Four spring-and-oil units carry the shaking tub of a washer-extractor. Each needs an outer cylinder, standing upright on a flat steel plate that is part of the tub. Heights are from that plate.

- A rod with a piston of 101.2 mm hangs inside on the centre line. The piston needs 0.4 to 0.7 mm of clearance all round and moves 15 mm either way from 40 mm.
- The spring, 96 mm across, stands from 60 to 550 mm.
- A cap closes the top. Its 101.4 mm spigot reaches down to the spring, and its 114 mm flange rests on the rim at 585 mm. Two opposite M12 bolts enter the cap at 565 mm.
- The spring pushes the cap up with as much as 9.9 kN.
- It holds oil, so the foot must be tight.
- The flat of the plate allows 120 mm across.
- 160 a year.

Piston clearance decides the bore. A bore of 102.3 mm leaves 0.55 mm round the piston, and the limits of 0.4 and 0.7 mm allow 102.0 to 102.6 mm. Stock steel tube of 114.3 x 6 mm has this bore only in name: 1% on its diameter and 10% on its wall can shift the bore by 1.1 + 1.2 = 2.3 mm, enough to jam the piston. So the tube is cut from stock 114.3 x 8 mm and bored right through to 102.3 mm, give or take 0.3 mm, which leaves the 6 mm wall. It also fits the 120 mm flat, with room for a small weld all round that seals the oil in.

The length of 585 mm follows from the cap's seat. Two 13.5 mm cross holes, 20 mm below the rim, take the cap's bolts.

Those holes are the loaded spot. Each bolt pushes up with 5 kN: 5,000/(12 x 6) = 69 MPa of bearing pressure. The 13 mm of metal above each hole shears at about 31 MPa, which S235 stands easily. Sawing, boring, drilling and painting are all the work it needs.

CAD program (CadQuery, mm):

```python
"""Damper tube."""

import cadquery as cq

damper_d = 114.3
damper_wall = 6
damper_length = 585

tube = (
    cq.Workplane("XY")
    .circle(damper_d / 2)
    .circle(damper_d / 2 - damper_wall)
    .extrude(damper_length)
)

holes = (
    cq.Workplane("XZ")
    .moveTo(0, damper_length - 20)
    .circle(13.5 / 2)
    .extrude(damper_d, both=True)
)

result = tube.cut(holes)
```
